- Front half of the blue shoulder armour on a toy robot's left arm. With the rear half it joins the elbow to the inner arm.
- Datum: the shoulder axis at the robot's mid-plane; (out, up) in mm, depth forward from the arm's seam.
- Inner arm: two eyes. One has a 7 mm bore at (59.2, 17.8), right through to depth 16.5; the other a 4.5 mm bore at (70.8, −8.5), to depth 8.6.
- Rear half: its 6.8 mm tube comes through the first eye to depth 13. A second tube, at (81.5, −15.4), ends at depth 3. Each holds a 2.2 × 6.5 mm tapping screw.
- Elbow link: axis at (76, −39), stem leaning 10° inward as it rises, 6.6 × 9 mm, centred 1.5 mm inward. A cross bar, 12.6 × 2 mm, starts 12.9 mm above the axis; a 5 mm tail ends at 21.4.
- Shoulder disc: stem 3.9 mm at (84, 16.6), pointing out and 16° up.
- Load: 70 N down at the fist, (90, −102), shared with the rear half.
- 60,000 a year, indoors.

The pull on the fist arrives through the elbow link and leaves through the two eyes, so the shell's inside is built between these points.

It is a blue ABS moulding with 1.7 mm walls that parts on the arm's seam. The link's stem and the disc's stem lie in that seam and become half sockets, so no slide is needed.

A thick floor under the link's cross bar takes the pull, and a box round the tail keeps the link from tilting. A rib ties this socket to the lower screw's boss.

The upper boss, 4.4 mm across, enters the rear half's tube by 1 mm. Its screw closes the shell at the top and locks the tube in the first eye. A 4.5 mm peg fills the second eye, so the arm can't turn about the first. A 1.2 mm rib runs up from the peg and bridges the step under the shoulder's armour.

The part in CadQuery (millimetres):

```python
"""Upper arm left front.

X runs out from the robot's mid-plane, Y up and Z forward from the arm's seam. The shoulder axis lies at Y = 218.
"""

import math
import cadquery as cq


def slope(degrees):
    return math.tan(math.radians(degrees))


def polar(radius, degrees, about=(0, 0)):
    return about[0] + radius * math.cos(math.radians(degrees)), about[1] + radius * math.sin(math.radians(degrees))


def box(x0, x1, y0, y1):
    return [(x0, y0), (x1, y0), (x1, y1), (x0, y1)]


WALL = 1.7  # shells
DRAFT = 1.0  # outer faces, degrees
BOSS_DRAFT = 0.6  # bosses, wells and ribs
SHUT_OFF = 3  # the edges of windows, where cavity and core shut on each other
CORNER = 0.8  # radius of the corners inside a shell
EDGE = 1.2  # the armour's edges are broken as far as this radius would
BELOW = 4  # a form reaches so far past its parting plane before it is trimmed
PLAY = 0.15  # between shells that close round each other
RUB = 0.05  # a face that an O-ring draws against its mate is drawn so far off it
LINE_W, LINE_DEPTH = 0.7, 0.35  # panel lines
SMALL = (2.2, 6.5, 1.7, 2.4, 4.6, 4.4)
SHOULDER_Z, SHOULDER_X = 218, 46  # axis, and the chest's flank
ELBOW, SPLAY = (76, 179), 10
UPPER_ARM = [(190, 56, 91, 11.5, .95, .72), (201, 53, 89.6, 13.8, .95, .72), (212, 48, 89, 17.3, .95, .72), (223, 43, 90.6, 21.3, .95, .68),
             (232, 41, 90.8, 22, .95, .66), (241, 42, 87.4, 21, .95, .7), (250, 44, 79, 18.5, .95, .75)]
DISC_AT = (84, 234.6)
DISC_TILT = 16
PAULDRON = [(53.5, 246.4), (49, 234), (53.5, 223.5), (62, 220), (69, 214), (74, 205), (76.8, 194.2), (95, 198), (95, 221.5),
            polar(11.8, DISC_TILT - 90, DISC_AT), polar(12.3, DISC_TILT + 90, DISC_AT)]
SHOULDER_CAP = [(74.5, 249), (74.5, 237), (86.5, 225), (96, 225), (96, 249)]  # sunk round the disc
ARM_CORE = [(56, 232), (58, 205), (65.6, 187.2), (86, 191), (84, 232), (56.5, 231, 16), (66, 187.6, 8.5), (78, 189.8, 8.5), (74, 231, 16),
            (85, 191.3, 4.5), (83, 231, 8)]
INNER_ARM = [(50.5, 244), (50, 208), (60.5, 186.6), (66.5, 187.6), (67.5, 190), (62, 244),
             (51, 243.5, 15.5), (51, 222, 18.2), (50.3, 208, 16.4), (60.7, 186.9, 11), (66, 188, 11), (66.8, 190, 11.6),
             (61.5, 243.5, 15.5), (63.2, 222, 18.2)]
COLLAR_R = 17.3
ARM_PEG, ARM_PEG_D = (70.8, 209.5), 4.5  # this peg and the upper screw's tube lock the upper arm in two eyes of the inner arm
BUTTON = (59.2, 235.8)
UPPER_SCREWS = [(*BUTTON, 12), (81.5, 202.6, 2)]
LINK_X = -1.5
STEM_W = 9
STEM_T = 6.6
STEM_TOP = 12.6
TAIL_T, TAIL_END, CROSS_HALF, CROSS_Y = 5, 21.4, 6.3, (12.9, 14.9)  # the stem goes on as a tail with a cross bar
GATE_ROOM = 0.7  # beyond the tail's end, for the stub of its gate


def inset(outline, by):
    """A polygon with its sides moved inward."""
    points = [cq.Vector(*p) for p in outline]
    hand = math.copysign(1, sum(a.cross(b).z for a, b in zip(points, points[1:] + points[:1])))
    moved = []
    for a, b, c in zip(points[-1:] + points[:-1], points, points[1:] + points[:1]):
        m, n = (cq.Vector(0, 0, hand).cross(v).normalized() for v in (b - a, c - b))
        moved.append((b + (m + n) * (by / (1 + m.dot(n)))).toTuple()[:2])
    return moved


def stroke(path, width=LINE_W):
    """The outline of a line of even width along a path."""
    points = [cq.Vector(*p) for p in path]
    normals = [cq.Vector(0, 0, 1).cross(b - a).normalized() for a, b in zip(points, points[1:])]
    sides = [(m + n) * (width / 2 / (1 + m.dot(n))) for m, n in zip(normals[:1] + normals, normals + normals[-1:])]
    return [(p + s).toTuple()[:2] for p, s in zip(points, sides)] + [(p - s).toTuple()[:2] for p, s in zip(points, sides)][::-1]


def bounded(polygons):
    """The body inside flat faces."""
    faces = [cq.Face.makeFromWires(cq.Wire.makePolygon([cq.Vector(*p) for p in corners], close=True)) for corners in polygons]
    return cq.Solid.makeSolid(cq.Shell.makeShell(faces))


def pad(outline, z0, z1, draft=DRAFT, true_at=None):
    """A drafted extrusion that narrows from z0 toward z1 and has the outline's size at true_at."""
    true_at = z0 if true_at is None else true_at
    way = math.copysign(slope(draft), z1 - z0)
    foot, top = ([(*p, z) for p in inset(outline, (z - true_at) * way)] for z in (z0, z1))
    return bounded([foot, top] + [(foot[k - 1], foot[k], top[k], top[k - 1]) for k in range(len(foot))])


def post(at, d, z0, z1, draft=BOSS_DRAFT):
    """A round boss or core pin, d across at its tip z1 and wider toward its root z0."""
    height = abs(z1 - z0)
    return cq.Solid.makeCone(d / 2 + height * slope(draft), d / 2, height, cq.Vector(*at[:2], z0), cq.Vector(0, 0, z1 - z0))


def barrel(place, r, z0, z1):
    """A round boss or bore that lies in the parting plane; its ends lean in by the draft."""
    body = cq.Workplane(place).workplane(offset=z0).circle(r).extrude(z1 - z0)
    for z, way in ((z0, -1), (z1, 1)):
        normal = place.zDir * way + cq.Vector(0, 0, slope(DRAFT))
        end = cq.Plane(place.origin + place.zDir * (z - way * 0.001), cq.Vector(0, 0, 1).cross(normal), normal)
        body = body.cut(cq.Workplane(end).rect(99, 99).extrude(50))
    return body


def facet_planes(corners):
    """(normal, distance) of each facet of the convex body that spans the corners. Steep facets get the draft."""
    points, found = [cq.Vector(*p) for p in corners], {}
    count = len(points)
    triples = [(points[i], points[j], points[k])
               for i in range(count) for j in range(i + 1, count) for k in range(j + 1, count)]
    for a, b, c in triples:
        normal = (b - a).cross(c - a)
        if normal.Length > 1e-6:
            normal = normal.normalized()
            heights = [normal.dot(p - a) for p in points]
            way = 1 if max(heights) < 1e-6 else -1 if min(heights) > -1e-6 else 0
            if way and way * normal.z > -0.999:
                found[frozenset(k for k, h in enumerate(heights) if abs(h) < 1e-6)] = (normal * way, normal.dot(a) * way)
    planes, crown = [], []
    for on, (normal, d) in found.items():
        if normal.z < math.sin(math.radians(DRAFT)):
            run = math.hypot(normal.x, normal.y)
            planes.append((cq.Vector(normal.x / run, normal.y / run, slope(DRAFT)).normalized(), d / run * math.cos(math.radians(DRAFT))))
        elif sum(points[k].z == 0 for k in on) > 1:
            planes.append((normal, d))
        else:
            near = [f for f in crown if math.degrees(f[0].normalized().getAngle(normal)) < 7 and len(f[1] & on) > 1]
            crown = [f for f in crown if all(f is not n for n in near)] + [(sum((f[0] for f in near), normal), on.union(*(f[1] for f in near)))]
    return planes + [(n.normalized(), sum(n.normalized().dot(points[k]) for k in on) / len(on)) for n, on in crown]


def facet_corners(planes):
    """The polygon that each plane keeps of the body which they all bound."""
    polygons = []
    for normal, d in planes:
        across = normal.cross(cq.Vector(1, 0, 0) if abs(normal.x) < 0.7 else cq.Vector(0, 1, 0)).normalized()
        along = normal.cross(across)
        face = [(normal * d + across * u + along * v).toTuple() for u, v in box(-999, 999, -999, 999)]
        for other, limit in planes:
            if other is not normal:
                (a, b, c), kept = other.toTuple(), []
                over = [a * x + b * y + c * z - limit for x, y, z in face]
                for p, q, s, t in zip(face, face[1:] + face[:1], over, over[1:] + over[:1]):
                    if s < 1e-6:
                        kept.append(p)
                    if min(s, t) < -1e-6 and max(s, t) > 1e-6:
                        kept.append(tuple(u + (v - u) * s / (s - t) for u, v in zip(p, q)))
                face = kept
        polygons.append(face if len(face) > 2 else [])
    return polygons


def edge_breaks(corners, edge=EDGE):
    """The planes that break a block's sharper edges."""
    planes, breaks = facet_planes(corners), []
    facets = list(zip(planes, facet_corners(planes + [(cq.Vector(0, 0, -1), 0)])))
    for k, ((m, d), face) in enumerate(facets):
        for (n, e), _ in facets[k + 1:]:
            shared = [cq.Vector(*p) for p in face if abs(n.dot(cq.Vector(*p)) - e) < 1e-5]
            if len(shared) == 2 and (shared[0] - shared[1]).Length > 1.5 and math.degrees(m.getAngle(n)) > 28:
                breaks.append(((m + n).normalized(), (d + e - 2 * edge) / (m + n).Length + edge))
    return breaks


def faceted(corners, g=0):
    """A block of armour on the parting plane, grown by g, with its edges broken.
    Corners are (x, y) on the parting and (x, y, z) above it."""
    planes = facet_planes(corners) + (edge_breaks(corners) if g > -0.6 else [])
    planes = [(n, d + g) for n, d in planes] + [(cq.Vector(0, 0, -1), BELOW)]
    return bounded(face for face in facet_corners(planes) if face).fix()


def way_in(corners, g=PLAY):
    """The window for a block that passes through another shell's wall: its steep sides lean by SHUT_OFF from their upper edges."""
    planes, leaning = [(n, d + g) for n, d in facet_planes(corners)], []
    for (n, d), face in zip(planes, facet_corners(planes + [(cq.Vector(0, 0, -1), 0)])):
        if face and n.z < math.sin(math.radians(SHUT_OFF)):
            n = (cq.Vector(n.x, n.y, 0).normalized() + cq.Vector(0, 0, slope(SHUT_OFF))).normalized()
            d = max(n.dot(cq.Vector(*p)) for p in face)
        leaning.append((n, d))
    breaks = [(n, d + g) for n, d in edge_breaks(corners) if n.z > 0.2]
    return bounded(face for face in facet_corners(leaning + breaks + [(cq.Vector(0, 0, -1), BELOW)]) if face).fix()


def flowing(rows, g=0):
    """A smooth body along Y. Rows are (y, x0, x1, depth, fullness at x0, fullness at x1); fullness 0.55 is elliptic, 0.9 nearly square."""
    sections = []
    for k, (y, x0, x1, depth, full0, full1) in enumerate(rows):
        before, after = rows[max(k - 1, 0)], rows[min(k + 1, len(rows) - 1)]
        steep = [math.hypot(1, (after[i] - before[i]) / (after[0] - before[0])) for i in (1, 2, 3)]
        x0, x1, depth = x0 - g * steep[0], x1 + g * steep[1], depth + g * steep[2]
        mid = (rows[k][1] + rows[k][2]) / 2
        lean0, lean1 = (1.5 * slope(DRAFT) * s for s in steep[:2])
        left = [(x0 - lean0 * 2, y, -2), (x0 + lean0 * depth * full0, y, depth * full0), (mid + (x0 - mid) * full0, y, depth), (mid, y, depth)]
        right = [(mid, y, depth), (mid + (x1 - mid) * full1, y, depth), (x1 - lean1 * depth * full1, y, depth * full1), (x1 + lean1 * 2, y, -2)]
        left, right = ([cq.Vector(*p) for p in side] for side in (left, right))
        sections.append(cq.Wire.assembleEdges([cq.Edge.makeBezier(left), cq.Edge.makeBezier(right), cq.Edge.makeLine(right[-1], left[0])]))
    return cq.Solid.makeLoft(sections)


def relief(skin, outline, z0, z1):
    """A raised panel: what the outline encloses of a grown skin."""
    return cq.Workplane(obj=pad(outline, z0, z1, BOSS_DRAFT, (z0 + z1) / 2)).intersect(skin)


def recess(floor, outline, z0, z1):
    """The cutter for a sunk panel or panel line: what the outline encloses above a shrunk skin."""
    return cq.Workplane(obj=pad(outline, z1, z0, BOSS_DRAFT, (z0 + z1) / 2)).cut(floor)


def pauldron(g):
    body = cq.Workplane(obj=flowing(UPPER_ARM, g)).intersect(pad(inset(PAULDRON, -g), -3, 26, DRAFT, 0))
    if g == -WALL:  # the room's corners, where the crown meets the upright sides
        body = (
            body.faces("%PLANE").filter(lambda face: face.Center().z > 0)
            .edges().filter(lambda edge: edge.geomType() == "BSPLINE" and edge.positionAt(0.5).z > 2)
            .fillet(CORNER)
        )
    return body


def upper_arm_form(g):
    return pauldron(g).union(faceted(ARM_CORE, g))


def in_elbow_frame(solid):
    """Places a solid that is drawn about the elbow in the upper arm's frame."""
    return solid.moved(cq.Location(cq.Vector(*ELBOW, 0), cq.Vector(0, 0, 1), SPLAY))


def stem_room(thickness, y0, y1, depth=STEM_W / 2 + 0.1, lean=BOSS_DRAFT):
    """Room for a length of the elbow link's stem."""
    return in_elbow_frame(pad(box(LINK_X - thickness / 2 - 0.1, LINK_X + thickness / 2 + 0.1, y0, y1), -1, depth, lean, STEM_W / 2))


def stem_socket():
    """A thick floor under the elbow link's cross bar, and a box round its tail."""
    side, floor = TAIL_T / 2 + 1.4, STEM_TOP + 0.15
    return (
        cq.Workplane(obj=in_elbow_frame(pad(box(LINK_X - 4.6, LINK_X + 6, 11, floor + 0.9), 25, 0, BOSS_DRAFT, 0)))
        .union(in_elbow_frame(pad(box(LINK_X - side, LINK_X + side, 11.5, TAIL_END + GATE_ROOM + 1.4), 25, 0, BOSS_DRAFT, 0)))
        .cut(stem_room(STEM_T, 8, floor))
        .cut(stem_room(TAIL_T, 9, TAIL_END + GATE_ROOM))
        .cut(stem_room(TAIL_T, CROSS_Y[0] - 0.1, CROSS_Y[1] + 0.15, CROSS_HALF + 0.2))
        .cut(stem_room(TAIL_T, CROSS_Y[1] + 2, TAIL_END - 1.6, 26))
    )


def shoulder_collar(g):
    place = cq.Plane((0, SHOULDER_Z, 0), (0, 0, -1), (1, 0, 0))
    return barrel(place, COLLAR_R + g, SHOULDER_X + RUB - g, 56.9 + g)


def upper_arm_openings():
    inner_arm = way_in(INNER_ARM)
    disc_frame = cq.Plane((*DISC_AT, 0), (0, 0, -1), (*polar(1, DISC_TILT), 0))
    return [
        inner_arm,
        inner_arm.moved(cq.Location(cq.Vector(-6, 0, 0))),
        shoulder_collar(PLAY).val(),
        pad(box(62, 67.3, 185, 189.6), -1, 11, SHUT_OFF, 5),
        stem_room(STEM_T, 8, STEM_TOP + 0.15, lean=SHUT_OFF),
        barrel(disc_frame, 2.05, -3, 1).val(),
    ]


def upper_arm_blank(room):
    blank = upper_arm_form(0)
    skin = pauldron(0.9)
    for y in (204.5, 216):
        blank = blank.union(relief(skin, box(78, 84.5, y, y + 3), 6, 24))
    lines = [stroke([(64.5, 235.8), (67.5, 235.4), (70, 231.8), (76, 233.6)]),
             stroke([(73, 243.6), (55.5, 243.6), (52, 234), (55.5, 225.8), (63, 222.3), (71, 215.8), (76.3, 206), (79, 196.5)])]
    floor = flowing(UPPER_ARM, -LINE_DEPTH)
    for line in lines:
        blank = blank.cut(recess(floor, line, 7, 24))
    blank = blank.cut(recess(flowing(UPPER_ARM, -0.6), SHOULDER_CAP, 1, 24))
    button = (
        cq.Workplane("XZ")
        .polyline([(0, 20.6), (4.9, 20.6), (4.8, 22.2), (3.8, 22.3), (3.6, 23.4), (3, 23.8), (0, 23.8)])
        .close()
        .revolve(360, (0, 0, 0), (0, 1, 0))
        .translate((*BUTTON, 0))
    )
    # a half shell: without what lies below the parting, its room and the openings in its rim
    below = cq.Solid.makeBox(800, 800, 50, cq.Vector(-400, -400, -50))
    return blank.union(button).cut(cq.Workplane().newObject([below, room.val(), *upper_arm_openings()]))


def upper_arm_half():
    _, _, pilot, _, _, boss_d = SMALL
    room = upper_arm_form(-WALL)
    peg = post(ARM_PEG, ARM_PEG_D, 25, 4)
    brace = pad(stroke([(74, 200.6), UPPER_SCREWS[1][:2]], 2.4), 25, 3.4, BOSS_DRAFT, 3.4)  # from the socket to the lower screw
    spine = pad(stroke([(ARM_PEG[0], 200.5), ARM_PEG, (67.5, 222), (67.5, 246)], 1.2),
                25, 9, BOSS_DRAFT, 9)  # bridges the step under the shoulder's armour
    bosses = [post(j, boss_d, 60, j[2]) for j in UPPER_SCREWS]
    # bosses and ribs end inside the wall that carries them
    inside = (
        stem_socket()
        .union(cq.Workplane().newObject([peg, brace, spine, *bosses]))
        .intersect(upper_arm_form(-WALL / 2))
    )
    half = upper_arm_blank(room).union(inside)
    for j in UPPER_SCREWS:
        half = half.cut(cq.Workplane(obj=post(j, pilot + 0.05, j[2] + 45, j[2], -0.5)).intersect(room))
    return half


result = upper_arm_half()
```
